This half-housing of a robot finger joint holds motor and gearbox, and is also the finger's bone. Origin on the joint axis, z along it.
- The gear cover meets it at z 2.5; two M1.6 screws at (±8.1, -4.8).
- The gearbox drops in from there: 17.54 mm wide, round about the axis, back to y -24.17, waisted to 13.24 mm at the screws, underside z -3.7. Its circuit board, about 0.7 mm smaller all round, reaches z -5.6, with chips below. Its 14 mm motor at (-2, -17.4) reaches z -4.7 and gives off 14 W for seconds.
- The previous link meets the base at y -25: M1.6 screws at x ±7.9, z -7.9; 4 mm recess at z -1; a plug needing 10.4 × 3.4 mm at z -7.1.
- A fork swings round it, up to 90° either way, its crossbar 9.9 mm from the axis. Its lower arm, below z -6.8, is 7.4 mm wide as far as 7.2 mm from the axis, then flares straight to 19.2 mm at the crossbar, the corners between rounded to 2.5 mm, and has a 5 mm bush from z -8 to -6.7, loaded with 230 N.
- A cable guide, 9.5 × 3.2 × 2.9 mm, sits near y -6, its underside at z -10.2.
- 2,550 a year.

The gearbox arrives as a finished unit, so the case is a deep cup, open at the cover's face and milled from 6061. Walls are 0.8 mm, thinning to 0.55 mm beside the off-centre motor. The round end has a 9.6 mm radius and clears the fork's crossbar by 0.3 mm.

The motor's pocket is 14.1 mm wide. Thermal paste fills the gap, and the whole case carries the heat away.

The fork's lower arm needs room, so the round end stops at z -6.6. Behind it the case drops to z -11, which makes space for the plug and for the cable's outlet toward the axis. A stub 1.3 mm long stands on the step and carries the bush. About 1.05 mm of it bears: 230/(4.95 × 1.05) = 44 MPa. It is hard-anodised, as bare aluminium would wear against the bush.

A 3.94 mm pilot on the base centres the previous link, so its screws only clamp.

The model, in FreeCAD:

```python
"""Case."""

import math

import FreeCAD as App
import Part
from FreeCAD import Vector

HALF, REACH, SIDE = 9.6, 25, 11
NECK_LOW = -6.6
SEAM = 2.5
IDLER_STEP = -4.3
IDLER_SHOULDER = [(HALF, -9.8, 8), (7.1, IDLER_STEP, 2.5)]
EDGE, BEVEL, BEVEL_LENGTH = 0.5, 1.5, 6
BOLT = 7.9
PILOT_D, PILOT_H, PILOT_Z = 4, 0.8, -1
COVER_SCREWS = [(side * 8.1, -4.8) for side in (1, -1)]  # clear of the output wheel
WALL = 0.8
LEDGE = 0.5
FIT = 0.03
WINDOW_W, WINDOW_LOW, WINDOW_HIGH = 10.4, -8.8, -5.4  # for a four-way Pico-Lock 1.5 plug
OUTLET_D, OUTLET_H, OUTLET_RUN, OUTLET_Y = 6.6, 3, 3, -6.9  # cable outlet
FRAME_LOW = -3.7
IDLER_BUSH, IDLER_BUSH_Z = (5, 6, 1.3), -8  # bore, seat, length
HARD_COAT, STUB_LEAD_IN = 0.025, 0.1  # the stub runs hard-anodised, which adds this to its diameter
STUB_R, STUB_END = (IDLER_BUSH[0] - FIT - HARD_COAT) / 2, IDLER_BUSH_Z + 0.1
MOTOR_AT = (-2, -17.4)
MOTOR_D = 14
PITCH = {1.6: 0.35, 2: 0.4, 2.5: 0.45, 3: 0.5}
X, Y, Z = Vector(1, 0, 0), Vector(0, 1, 0), Vector(0, 0, 1)


def prism(face, axis, start, end):
    """Extrudes a face drawn in (x, z) or (x, y) along Y or Z."""
    if axis == Y:
        face = face.rotated(Vector(), X, 90)
    return face.translated(axis * start).extrude(axis * (end - start))


def outline(*corners):
    """A polygon; a third number rounds that corner."""
    bends = []
    for before, corner, after in zip(corners[-1:] + corners[:-1], corners, corners[1:] + corners[:1]):
        p = Vector(corner[0], corner[1], 0)
        r = corner[2] if len(corner) == 3 else 0
        u = (Vector(before[0], before[1], 0) - p).normalize()
        v = (Vector(after[0], after[1], 0) - p).normalize()
        half = u.getAngle(v) / 2
        run = r / math.tan(half)
        middle = p + (u + v).normalize() * (r / math.sin(half) - r)
        bends.append((r, p + u * run, middle, p + v * run))
    edges = []
    for (r, start, middle, end), following in zip(bends, bends[1:] + bends[:1]):
        if r:
            edges.append(Part.Arc(start, middle, end).toShape())
        edges.append(Part.LineSegment(end, following[1]).toShape())
    return Part.Face(Part.Wire(edges))


def symmetric(*side):
    return outline(*side, *[(-c[0], *c[1:]) for c in side[::-1]])


def round_ended(start, end, *side):
    """A symmetric prism along Z, closed by a half cylinder at y = 0."""
    body = prism(symmetric(*side), Z, start, end)
    cap = Part.makeCylinder(side[0][0], end - start, Vector(0, 0, start), Z, 180)
    return body.fuse(cap).removeSplitter()


def tapped(point, direction, size, depth, run_out=3):
    """A blind thread, its core drilled run_out pitches deeper."""
    core, drilled = size - PITCH[size], depth + run_out * PITCH[size]
    thread = Part.makeCylinder(size / 2, depth, point, direction)
    drill = Part.makeCylinder(core / 2, drilled, point, direction)
    tip = Part.makeCone(core / 2, 0, core / 2 * math.tan(math.radians(20)), point + direction * drilled, direction)
    return thread.fuse([drill, tip])


def turned(*corners, angle=360):
    return outline(*corners).rotated(Vector(), X, 90).revolve(Vector(), Z, angle)


def room(inset, start, end):
    """The inside of the case, waisted round the two cover screws."""
    r, waist, (_, y) = HALF - WALL - inset, 6.65 - inset, COVER_SCREWS[0]
    radius = 1.7 if inset < LEDGE else 1.3
    return round_ended(
        start,
        end,
        (r, 0),
        (r, y + 2.75 + inset / 2, radius),
        (waist, y + 0.6 + inset / 2, radius),
        (waist, y - 0.9 - inset / 2, radius),
        (r, y - 3.05 - inset / 2, radius),
        (r, -REACH + WALL + inset, radius),
    )


def housing_half(neck, face, shoulder):
    """The outside of case or cover: round-ended neck, raised pad, bevelled edges."""
    up = math.copysign(1, face)
    slab = round_ended(*sorted((neck, SEAM)), (HALF, 0), (HALF, -REACH))
    pad = prism(symmetric((HALF, -REACH), *shoulder), Z, *sorted((neck, face)))
    slab = slab.fuse(pad).removeSplitter()
    rim = [e for e in slab.Edges if abs(e.CenterOfMass.z - face) < 0.01 and e.CenterOfMass.y > -REACH + 0.1]
    slab = slab.makeChamfer(EDGE, rim)
    slab = slab.cut(turned((HALF - EDGE, neck), (HALF + EDGE, neck), (HALF + EDGE, neck - up * 2 * EDGE), angle=180))
    for side in (-1, 1):
        x, size = side * (HALF + EDGE), BEVEL + EDGE
        bevel = outline((x - size, face), (x + size, face), (x, face - up * size))
        slab = slab.cut(prism(bevel, Y, -REACH, -REACH + BEVEL_LENGTH))
        slab = slab.cut(Part.makeCone(size, 0, size, Vector(x, -REACH + BEVEL_LENGTH, face), Z * -up, 180))
    return slab


def outlet():
    x, r = OUTLET_RUN / 2, OUTLET_D / 2
    low, high = OUTLET_Y - r, OUTLET_Y + r
    return Part.Face(Part.Wire([
        Part.LineSegment(Vector(-x, low, 0), Vector(x, low, 0)).toShape(),
        Part.Arc(Vector(x, low, 0), Vector(x + r, OUTLET_Y, 0), Vector(x, high, 0)).toShape(),
        Part.LineSegment(Vector(x, high, 0), Vector(-x, high, 0)).toShape(),
        Part.Arc(Vector(-x, high, 0), Vector(-x - r, OUTLET_Y, 0), Vector(-x, low, 0)).toShape(),
    ]))


inner, floor = HALF - WALL - LEDGE, -SIDE + WALL
back, front = -REACH + WALL + LEDGE, IDLER_STEP - 1

case = housing_half(NECK_LOW, -SIDE, IDLER_SHOULDER)
case = case.cut(room(0, FRAME_LOW - 0.2, SEAM))
case = case.cut(room(LEDGE, NECK_LOW + WALL, FRAME_LOW))
# thermal paste fills the gap to the motor's fixed can
case = case.cut(Part.makeCylinder((MOTOR_D + 0.1) / 2, SEAM - NECK_LOW - WALL, Vector(*MOTOR_AT, SEAM), -Z))
plug_room = symmetric((6.2, back, 1.6), (6.2, -19.6), (inner, -19.6, 1.6), (inner, -9.3, 1.6), (6.1, front, 1.6))
case = case.cut(prism(plug_room, Z, floor, FRAME_LOW))
case = case.cut(prism(outlet(), Z, floor, floor + OUTLET_H))
window = symmetric((WINDOW_W / 2, WINDOW_LOW, 0.85), (WINDOW_W / 2, WINDOW_HIGH, 0.85))
case = case.cut(prism(window, Y, -REACH, back + 0.5))

stub = turned((0, NECK_LOW), (STUB_R, NECK_LOW), (STUB_R, STUB_END + STUB_LEAD_IN), (STUB_R - STUB_LEAD_IN, STUB_END), (0, STUB_END))
pilot = Part.makeCylinder((PILOT_D - 2 * FIT) / 2, PILOT_H, Vector(0, -REACH, PILOT_Z), -Y)
case = case.fuse([stub, pilot])

for x, y in COVER_SCREWS:
    case = case.cut(tapped(Vector(x, y, SEAM), -Z, 1.6, 3.6))
for x in (-BOLT, BOLT):
    case = case.cut(tapped(Vector(x, -REACH, -BOLT), Y, 1.6, 3.2))

result = case.removeSplitter()
Part.show(result)
```
